The waist joint of a robot has a grease-filled gear above a deck and a dry belt drive below it. This part closes the deck's bore round the turning input shaft. Heights z run downward from the deck's upper face, in mm.

- Deck: 10 thick, bore 84 H7, four M4 threads on a 96 circle, which run right through into the gear's grease.
- Shaft: 50 across, 3,900 rpm, with a bought lip seal 50 × 62 × 5. A snap ring on it, 53.4 across, turns between z 6 and z 7.5.
- Above, in the same bore, a cup holds the shaft's ball bearing, 65 outside. The cup ends at z 5.85, with four M3 threads on a 74 circle. The bearing's outer ring ends at z 6 and must be clamped in the cup against 339 N of thrust either way.
- A pulley 77 across turns below z 21.
- No grease may pass, neither round the shaft nor at the bore.
- Make 1,000 a year.

Everything here is round and on one axis, so the flange is turned from 6061-T6 and its holes are drilled in a jig.

A pilot of 83.99 mm enters the deck's bore up to z 6. Its end face meets the bearing's outer ring before it meets the cup, since the ring stands 0.15 mm proud. Four M3 screws with sealing washers draw the cup down and clamp the ring. The face bears on the ring between 62.6 and 65 mm diameter and stays clear of the inner ring.

The lip seal is pressed into a 62 mm bore against a floor at z 13, so it begins at z 8, 0.5 mm clear of the snap ring. Below it a 52 mm hole clears the shaft. A groove in the pilot, 81.6 mm at its root and 2 mm wide, squeezes a 1.5 mm O-ring to 1.2 mm. The deck's M4 threads let grease down outside this O-ring, so their four screws go in with a threadlocker that also seals.

The outer plate is 106 mm across and 4 mm thick. It ends at z 14, so the screws' heads reach z 18 and clear the pulley by 3 mm.

The part in build123d (millimetres):

```python
"""J1 seal flange, drawn upside down: z = 0 is the deck's upper face, and z grows toward the pulley."""

import math
from dataclasses import dataclass
from build123d import *

GEAR_PLAY = 0.01                        # of each pilot between a strain wave gear and its input bearings, H7/h6
DRILL_POINT = 140
CLEARANCE = {3: 3.4, 4: 4.5, 5: 5.5, 6: 6.6, 8: 9, 10: 11, 12: 13.5}


def sin(angle):
    return math.sin(math.radians(angle))


def cos(angle):
    return math.cos(math.radians(angle))


def tan(angle):
    return math.tan(math.radians(angle))


def polar(r, angle, about=(0, 0)):
    return about[0] + r * cos(angle), about[1] + r * sin(angle)


def bolt_circle(pcd, count, start=0):
    return [polar(pcd / 2, start + 360 * k / count) for k in range(count)]


def level(z, out=1):
    return Plane((0, 0, z), (1, 0, 0), (0, 0, out))


def on(plane, x=0, y=0, z=0, turn=0, flip=False):
    """The plane moved within itself, turned about its normal, and perhaps turned over."""
    return Plane(plane.from_local_coords((x, y, z)), plane.x_dir * cos(turn) + plane.y_dir * sin(turn), -plane.z_dir if flip else plane.z_dir)


def face_through(stretches):
    """A face bounded by points and three-point arcs, with straight lines between them."""
    with BuildSketch() as sketch:
        with BuildLine():
            for this, following in zip(stretches, stretches[1:] + stretches[:1]):
                if len(this) == 3:
                    ThreePointArc(*this)
                if (Vector(this[-1]) - Vector(following[0])).length > 1e-6:
                    Line(this[-1], following[0])
        make_face()
    return sketch.sketch.face()


def outline(corners, inset=0):
    """A polygon of corners (x, y) or (x, y, radius), drawn smaller all round by inset."""
    points = [Vector(*c[:2]) for c in corners]
    if sum(a.cross(b).Z for a, b in zip(points, points[1:] + points[:1])) < 0:
        return outline(corners[::-1], inset)
    stretches = []
    for k, corner in enumerate(corners):
        a, b = (points[k] - points[k - 1]).normalized(), (points[(k + 1) % len(points)] - points[k]).normalized()
        turn = math.atan2(a.cross(b).Z, a.dot(b))
        point = points[k] + Vector(-a.Y - b.Y, a.X + b.X) * (inset / (1 + a.dot(b)))
        if len(corner) == 2:
            stretches.append([point])
            continue
        r = max(corner[2] - inset * math.copysign(1, turn), 0.5) if inset else corner[2]
        leg = r * abs(math.tan(turn / 2))
        stretches.append([point - a * leg, point + (b - a).normalized() * (math.hypot(r, leg) - r), point + b * leg])
    return face_through(stretches)


def spun(plane, profile):
    """A profile of (radius, height) corners revolved about the plane's normal."""
    with BuildPart() as part:
        revolve(Plane.XZ * outline(profile), Axis.Z)
    return plane * part.part


@dataclass
class Drilled:
    name: str
    plane: Plane
    points: list
    d: float
    depth: float
    reamed: bool = False

    @property
    def drill(self):
        return self.d, self.depth

    def solids(self):
        d, depth = self.drill
        step = [(d / 2, -self.depth), (self.d / 2, -self.depth)] if d < self.d else []
        hole = spun(Plane.XY, [(0, -depth - d / 2 / tan(DRILL_POINT / 2)), (d / 2, -depth), *step, (self.d / 2, 0), (0, 0)])
        return [on(self.plane, *p) * hole for p in self.points]


def machine(cuts):
    """Takes the machined features out of the part that is being built."""
    if cuts:
        add([solid for cut in cuts for solid in cut.solids()], mode=Mode.SUBTRACT)


CORD = 1.5
SEALS = {"J1": (50, 62, 5), "J2": (17, 26, 5), "J3": (15, 24, 4), "J4": (30, 37, 4)}                    # shaft, outside, width
SEAL_FLANGE_SCREWS, SEAL_FLANGE_PILOT, DECK_T = bolt_circle(96, 4, 45), 84, 10


@dataclass
class Turned:
    """A round piece from z = start upward. outside and inside: steps (diameter, z where it ends). groove: (root diameter, z, width), for an O-ring or a snap ring."""
    start: float
    outside: list
    inside: list = ()
    groove: tuple = ()
    cuts: list = ()

    @property
    def end(self):
        return self.outside[-1][1]

    def contour(self, steps, way):
        """Corners (r, z) along the steps, with a chamfer on each edge but those of a thin ring; way is 1 outside and -1 inside."""
        points, z = [], self.start
        for k, (d, to) in enumerate(steps):
            drops = [way * (d - steps[j][0]) if 0 <= j < len(steps) else (self.end - self.start) / 4 for j in (k - 1, k + 1)]
            points += [(d / 2 - way * EDGE, z), (d / 2, z + EDGE)] if drops[0] > 0.8 else [(d / 2, z)]
            points += [(d / 2, to - EDGE), (d / 2 - way * EDGE, to)] if drops[1] > 0.8 else [(d / 2, to)]
            z = to
        return points

    def part(self, gaps=None):
        bore = self.contour(self.inside, -1) or [(0, self.start), (0, self.end)]
        with BuildPart() as part:
            with BuildSketch(Plane.XZ):
                add(outline(self.contour(self.outside, 1) + bore[::-1]))
                if self.groove:
                    with Locations((self.groove[0] / 2, self.groove[1])):
                        Rectangle(CORD, self.groove[2], align=Align.MIN, mode=Mode.SUBTRACT)
            revolve(axis=Axis.Z)
            if gaps:
                add(gaps, mode=Mode.SUBTRACT)
            machine(self.cuts)
        return part.part


EDGE, GROOVE, SQUEEZED = 0.3, 2, 1.2


def groove_in(bore, z):
    return bore - 2 * SQUEEZED, z, GROOVE


def flange_holes(z, thick, points, screw):
    return [Drilled("bolt holes", level(z), points, CLEARANCE[screw], thick + 0.5)]


J1_BEARING = (-1, 6)
CUP_SCREWS = bolt_circle(74, 4)
J1_SEAL_FLANGE = Turned(J1_BEARING[1], [(SEAL_FLANGE_PILOT - GEAR_PLAY, DECK_T), (106, 14)], [(SEALS["J1"][1], 13), (52, 14)], groove_in(SEAL_FLANGE_PILOT, 7),
                        flange_holes(14, 4, SEAL_FLANGE_SCREWS, 4) + flange_holes(14, 8, CUP_SCREWS, 3))

result = J1_SEAL_FLANGE.part()
```
